A hospital robot's column is clad in two half-round shells. Each shell stands edge to edge on a base cover, and the pair comes off as one piece for service. This part backs that butt joint from inside.

- Shell and cover are ABS, 3 mm thick, with an inside radius of 215 mm. Each spans just under 180 degrees.
- Heights are from the joint. From 3 mm below it the cover starts to flare, and at 15 mm below it is about 0.6 mm wider in radius.
- A fixed deck of 212 mm radius lies from 6 mm below the joint up to the joint.
- Windows in the shell begin 20 mm above the joint. Foam seals press on the inside of one shell from 15 mm above it.
- Seam fittings take up the last 7.1 degrees at each vertical edge, from 2 mm above the joint.
- It carries the cover, about 1 kg, whenever the pair is lifted off.
- 400 a year.

The joint has no room for screws: between the shell's inside at 215 mm and the deck's edge at 212 there are only 3 mm. A bonded strip fits there. I make it of ABS like its neighbours, so one adhesive suits all three.

At 2.5 mm thick its inside radius is 212.5 mm, which clears the deck by 0.5. It is 30 mm high, half on each side of the joint, and its top ends where the foam seals begin, 5 mm below the windows. The lower half gives about 15 x 615 = 9,200 mm² of bond, far more than 1 kg needs, so the adhesive can also fill the small gap where the cover flares.

An arc of 164 degrees ends about 8 degrees short of each edge and misses the seam fittings. The curve runs one way only, so the strip is cut flat and bent hot over a form.

The part in OpenSCAD (millimetres):

```openscad
// Shell strap. z = 0 is its lower edge, 15 mm below the joint; the front is toward -y.

$fn = 360;

WALL = 3;
COLUMN_R = 218;
// strap behind the joint of shell and cover
LAP_T = 2.5;
LAP_H = 30;
LAP_ARC = 164;

// A strip bent round z, with its middle at the front.
module hoop(r, t, h, arc) {
    rotate([0, 0, -90 - arc / 2])
        rotate_extrude(angle = arc)
            translate([r, 0])
                square([t, h]);
}

module shell_strap() {
    hoop(COLUMN_R - WALL - LAP_T, LAP_T, LAP_H, LAP_ARC);
}

shell_strap();
```
